Blue armour is wanted on the outside of a white toy robot's right thigh. 100,000 a year.

Datum: the axis of the leg's top screw, where it leaves the thigh.
- The thigh is a squared oval, about 44 mm from front to back. Its outer half bulges 15 mm from the leg's seam.
- Two 3.1 mm holes in it take the armour: one 7 mm forward and 12 mm up, one 7 mm back and 9 mm down.
- The top screw lies deep in a well on the datum axis. It must still turn with a 3 mm driver once the armour is on.
- The leg's seam must stay free, so that the leg can open.
- The hanging hand passes outside; up to 15 mm from the thigh's side is free.
- It will be knocked and dropped, but carries no other load.

A separate blue moulding costs one more tool but saves masking and spraying every leg. ABS matches the shell under it and takes the same cement.

The plate follows the thigh at a gap of 0.15 mm and is 1.9 mm thick. A pad inside its outline stands 0.7 mm higher, for the look of layered armour. Two 3 mm pegs fix place and angle while the cement sets. The edge stops 2.2 mm short of the leg's seam, so the leg still opens.

Over the screw stands a round boss, 17 mm across, which reaches about 6 mm from the thigh and leaves the hand its room. It is hollowed to a 1.6 mm wall against sink marks. A 3.4 mm hole in its face passes the driver but not the screw's 4.4 mm head, so a loosened screw can't drop out.

The sides draft outward, so the mould parts along the back.

The part in FreeCAD (millimetres):

```python
"""Right thigh plate, drawn as the left one and mirrored. Origin on the floor, midway between the robot's feet; y runs to the back, z up. The top screw's axis, the brief's datum, lies at y = 0, z = 141."""

import FreeCAD as App
import Part
from FreeCAD import Vector
from math import acos, copysign, cos, pi, radians, sin, tan

WALL = 1.6
KEY = 0.4  # how far the pegs reach into the plate
DRAFT = 2  # outer faces of the shells
GAP = 0.15  # under a trim panel
PEG_D = 3
FAR = 45  # deeper than any half shell
OUT = Vector(1, 0, 0)

ANKLE_Z = 36
FOOT_X = 41.5
LEG_LEAN = 0.062
LEG_OUTER = [  # z, front, back, outer crest
    (25, -28, 28, 68.5), (36, -28, 28, 68.5), (44, -27, 27, 67), (55, -21.5, 23, 62), (66, -19, 25, 63), (78, -19, 27, 65.5),
    (86, -18.5, 25, 63.5), (95, -18, 21, 57), (106, -18, 19, 57), (116, -19, 18.5, 53.5), (130, -22, 20, 50.5), (143, -23, 21, 50.3),
    (152, -22.5, 21, 48.8), (161, -20.5, 20, 45.8), (167, -17, 17.5, 42.5), (171, -12.6, 12.6, 40), (173.2, -9, 9, 38.4)]
LEG_FULL = (3, 2.8)  # squareness at the crest and at the seam
THIGH_PLATE = [(-30, 145), (-19, 149), (-16.5, 152), (-11, 164.5, 3), (11, 164.5, 3), (15, 150), (15, 132), (9, 128), (-11, 128), (-18, 123.5), (-30, 124.5)]
THIGH_PAD = [(-29, 144), (-18, 148), (13.5, 149), (13.5, 132.5), (8.5, 129.2), (-11.5, 129.2), (-18.3, 124.8), (-29, 125.7)]
THIGH_WALL, THIGH_BOSS, THIGH_PEGS = 1.9, (0, 141, 17, 56.2), [(-7, 153), (7, 132)]  # the boss: y, z, diameter, x of its face
DRIVER_D = 3.4  # lets a screwdriver through the trim to the screws under it


def contour(outline, x, inset=0.0):
    """The edges of a closed outline through corners (y, z) or (y, z, radius), drawn inward by inset."""
    points = [Vector(x, p[0], p[1]) for p in outline]
    hand = copysign(1, sum(a.cross(b).x for a, b in zip(points, points[1:] + points[:1])))
    corners = []
    for k, p in enumerate(points):
        a, b = (p - points[k - 1]).normalize(), (points[(k + 1) % len(points)] - p).normalize()
        p = p + Vector(0, -a.z - b.z, a.y + b.y) * (hand * inset / (1 + a.dot(b)))
        if len(outline[k]) > 2:
            r, turn = outline[k][2] - inset, acos(a.dot(b))
            corners.append([p - a * (r * tan(turn / 2)), p + (b - a).normalize() * (r * (1 / cos(turn / 2) - 1)), p + b * (r * tan(turn / 2))])
        else:
            corners.append([p])
    edges = []
    for here, ahead in zip(corners, corners[1:] + corners[:1]):
        if len(here) > 1:
            edges.append(Part.Arc(*here).toShape())
        edges.append(Part.makeLine(here[-1], ahead[0]))
    return edges


def prism(outline, start, end, draft=1.0):
    """An extrusion that narrows toward its end."""
    low = contour(outline, start)
    high = contour(outline, end, (end - start) * tan(radians(draft)))
    faces = [Part.Face(Part.Wire(low)), Part.Face(Part.Wire(high))]
    for a, b in zip(low, high):
        if isinstance(a.Curve, Part.Circle):
            faces += Part.makeRuledSurface(a, b).Faces
        else:
            (p, q), (r, s) = [[v.Point for v in e.Vertexes] for e in (a, b)]
            faces.append(Part.Face(Part.makePolygon([p, q, s, r, p])))
    return Part.Solid(Part.Shell(faces))


def row_at(rows, v):
    """The sizes at v, on curves through the rows that never overshoot them."""
    rates = [[(q - p) / (b[0] - a[0]) for p, q in zip(a[1:], b[1:])] for a, b in zip(rows, rows[1:])]
    slopes = [rates[0], *([2 * p * q / (p + q) if p * q > 0 else 0 for p, q in zip(a, b)] for a, b in zip(rates, rates[1:])), rates[-1]]
    if not rows[0][0] < v < rows[-1][0]:
        k = 0 if v <= rows[0][0] else -1
        return [p + s * (v - rows[k][0]) for p, s in zip(rows[k][1:], slopes[k])]
    k = max(i for i, row in enumerate(rows) if row[0] <= v)
    step = rows[k + 1][0] - rows[k][0]
    t = (v - rows[k][0]) / step
    return [(1 + 2 * t) * (1 - t) ** 2 * a + t * (1 - t) ** 2 * step * p + t * t * (3 - 2 * t) * b + t * t * (t - 1) * step * q
            for a, b, p, q in zip(rows[k][1:], rows[k + 1][1:], slopes[k], slopes[k + 1])]


def seam_at(z):
    return FOOT_X + LEG_LEAN * (ANKLE_Z - z)


def skin_point(z, angle):
    """A point of the outside: a squared ellipse from seam to seam, leaning in by the draft."""
    front, back, top = row_at(LEG_OUTER, z)
    crest = (front + back) / 2
    edge = back if angle < 90 else front
    at_crest, at_seam = LEG_FULL
    c, s = abs(cos(radians(angle))) ** at_crest, abs(sin(radians(angle))) ** at_seam
    rise = (top - seam_at(z)) * (s / (c + s)) ** (1 / at_seam)
    lean = 1 - 1.3 * tan(radians(DRAFT)) * abs(rise / (edge - crest))
    return Vector(seam_at(z) + rise, crest + (edge - crest) * lean * (c / (c + s)) ** (1 / at_crest), z)


def skin(offset=0.0):
    """The solid half body, grown by offset. It reaches a little past the seam, where it is trimmed later."""
    first, last = LEG_OUTER[0][0], LEG_OUTER[-1][0]
    count, sections = max(round((last - first) / 3.6), 16), []
    for k in range(count + 1):
        z = first - offset + (last - first + 2 * offset) * (k / count - 0.06 * sin(2 * pi * k / count))
        net = []
        for angle in (0, 3, *range(10, 171, 10), 177, 180):
            across = skin_point(z, min(angle + 1, 180)) - skin_point(z, max(angle - 1, 0))
            normal = (skin_point(z + 1.5, angle) - skin_point(z - 1.5, angle)).cross(across).normalize()
            flat = Vector(normal.x, normal.y, 0)
            net.append(skin_point(z, angle) + flat * (offset / max(flat.Length**2, 0.2)))
        past = seam_at(z) - (2 - 0.5 * offset)
        for end, ahead in ((0, 1), (-1, -2)):
            way = net[end] - net[ahead]
            net[end] = net[end] + way * ((past - net[end].x) / way.x)
        tilt = tan(radians(DRAFT)) * (2 * (z - first) / (last - first) - 1)
        net = [Vector(p.x, p.y, z - tilt * (p.x - seam_at(z))) for p in net]
        arch = Part.BSplineCurve()
        arch.buildFromPolesMultsKnots(net, [4] + [1] * (len(net) - 4) + [4], [float(i) for i in range(len(net) - 2)], False, 3)
        sections.append(Part.Wire([arch.toShape(), Part.makeLine(net[-1], net[0])]))
    return Part.makeLoft(sections, True, False, False, 8)


def past_seam(shift=0.0):
    """All that lies on the other half's side of the seam."""
    corners = [Vector(seam_at(z) + shift - depth, -200, z) for z, depth in ((-400, 0), (400, 0), (400, 200), (-400, 200))]
    return Part.Face(Part.makePolygon(corners + corners[:1])).extrude(Vector(0, 400, 0))


def trim_pegs(places, depth=1.2):
    """Pegs from the back of a trim panel through the shell under it."""
    pegs = Part.Compound([Part.makeCylinder(PEG_D / 2, FAR - 2, Vector(seam_at(z) + 2, y, z), OUT) for y, z in places])
    return pegs.common(skin(GAP + KEY)).cut(skin(-WALL - depth))


def thigh_boss(offset):
    y, z, d, face = THIGH_BOSS
    shoulder = face - 2.5 + offset / 2
    base = Part.makeCone(d / 2 + 0.6 + offset, d / 2 + offset, shoulder - 45, Vector(45, y, z), OUT)
    rim = Part.makeCone(d / 2 + offset, d / 2 - 3 + offset / 2, face + offset - shoulder, Vector(shoulder, y, z), OUT)
    return base.fuse(rim)


THIGH_EDGE = 2.2


def make_left_thigh_plate():
    plate = skin(GAP + THIGH_WALL).common(prism(THIGH_PLATE, 30, 60, 0.7))
    pad = skin(GAP + THIGH_WALL + 0.7).common(prism(THIGH_PAD, 31, 60, 0.7))
    part = plate.fuse(pad).fuse(thigh_boss(0))
    part = part.cut(skin(GAP)).cut(thigh_boss(-WALL)).cut(past_seam(THIGH_EDGE))
    part = part.fuse(trim_pegs(THIGH_PEGS, 1)).removeSplitter()
    y, z = THIGH_BOSS[:2]
    return part.cut(Part.makeCylinder(DRIVER_D / 2, 6, Vector(52, y, z), OUT))


piece = make_left_thigh_plate()

result = piece.mirror(Vector(0, 0, 0), Vector(1, 0, 0))
Part.show(result)
```
